Beside a robot track, a cable chain 200 wide and 70 high rolls back and forth on the floor side of its loop. It needs a channel to lie in. The channel is made up of four equal lengths, so we need 480 a year.

Stands carry the joints every 1,440 mm, with their tops 60 mm above the floor. For each length, count y from the joint, x from the chain's centre and z from the stand's top. The stands have M6 threads at x = ±109, 25 mm from each joint. Straps bridge the joints outside both walls, with M6 threads 25 mm from the joint at z = 55 and 100. An earth lead needs an M6 hole in the wall toward the bed at y = 390, z = 75.

The chain lies in two layers at times, about 20 kg a metre together, and the upper layer slides on the lower and must not wander off. Swarf and coolant drip in. Room across is 290 mm.

The upper layer of chain settles the wall height. Walls of 130 mm stand 127 mm above the inner floor, so they still guide 57 mm of a layer that begins 70 mm up. Inside width is 244 mm, which leaves the chain 22 mm a side to the walls. On the floor it has less: the button heads of the screws at x = ±109 are 10.5 mm across and stand 3.75 mm from it, so the chain's two ends must be lined up closer than that.

A channel bent from 3 mm S235 is ample for the weight: 20 kg a metre over 1,440 mm sags it about 0.02 mm. Two bends make it, with an inside radius of 3 mm. Each length is 1,439 mm, which leaves a 1 mm gap at the joints.

The blank is laser cut. The floor holes lie close to the bends, which would pull them oval, so they are drilled afterwards. All four lengths are alike and all have the earth hole, though only one needs it. That keeps a single drawing and a single spare. Cut edges are broken 0.3 mm, and the piece is painted, except for circles of 20 mm round the earth hole on both faces and round the strap holes on the inner face. Paint there would break the earth: a lug sits on each face at the earth hole, and the other three lengths are earthed only through the strap screws. The straps' threads stay free of paint for the same reason. Once the screws are tight, what still shows bare round heads and lugs is touched up with paint, or coolant would rust it and creep under the contacts.

The part in CadQuery (millimetres):

```python
"""Trough."""

import cadquery as cq

EARTH_Y, EARTH_Z = 1900, 160  # the bed's earth thread, from the bed's end and the floor; the trough's hole is 25 lower
TROUGH_W = 250
TROUGH_H = 130
TROUGH_T = 3
TROUGH_Z = 60
TROUGH_Y, TROUGH_L, TROUGHS, TROUGH_SCREW_X, TROUGH_SCREW_END = 70, 1440, 4, 109, 25
STRAP_ZS = (55, 100)
STAND_YS = [TROUGH_Y + TROUGH_L * k for k in range(TROUGHS + 1)]
CLEARANCE = {4: 4.5, 5: 5.5, 6: 6.6, 8: 9, 10: 11, 12: 13.5, 16: 17.5, 20: 22, 24: 26}
HAND_EDGE = 0.3
SIDES = (-1, 1)

# The inside radius is one thickness, and the blank's edges are broken all round.
inside = (
    cq.Workplane("XY", origin=(0, 0.5, TROUGH_T))
    .box(TROUGH_W - 2 * TROUGH_T, TROUGH_L - 1, TROUGH_H - TROUGH_T, centered=(True, False, False))
    .edges("|Y and <Z")
    .fillet(TROUGH_T)
)
TROUGH = (
    cq.Workplane("XY", origin=(0, 0.5, 0))
    .box(TROUGH_W, TROUGH_L - 1, TROUGH_H, centered=(True, False, False))
    .edges("|Y and <Z")
    .fillet(2 * TROUGH_T)
    .cut(inside)
    .edges("<Y or >Y or >Z")
    .chamfer(HAND_EDGE)
)

TROUGH_ENDS = [(x * TROUGH_SCREW_X, y) for y in (TROUGH_SCREW_END, TROUGH_L - TROUGH_SCREW_END) for x in SIDES]
TROUGH_SCREWS = cq.Workplane("XY").pushPoints(TROUGH_ENDS).circle(CLEARANCE[6] / 2).extrude(TROUGH_T)
STRAP_HOLES = (
    cq.Workplane("YZ")
    .pushPoints([(y, z) for _, y in TROUGH_ENDS[::2] for z in STRAP_ZS])
    .circle(CLEARANCE[6] / 2)
    .extrude(TROUGH_W / 2, both=True)
)
TROUGH_EARTH = (
    cq.Workplane("YZ", origin=(-TROUGH_W / 2, 0, 0))
    .center(EARTH_Y - STAND_YS[1], EARTH_Z - TROUGH_Z - 25)
    .circle(CLEARANCE[6] / 2)
    .extrude(TROUGH_T)
)

result = TROUGH.cut(TROUGH_SCREWS).cut(STRAP_HOLES).cut(TROUGH_EARTH)
```
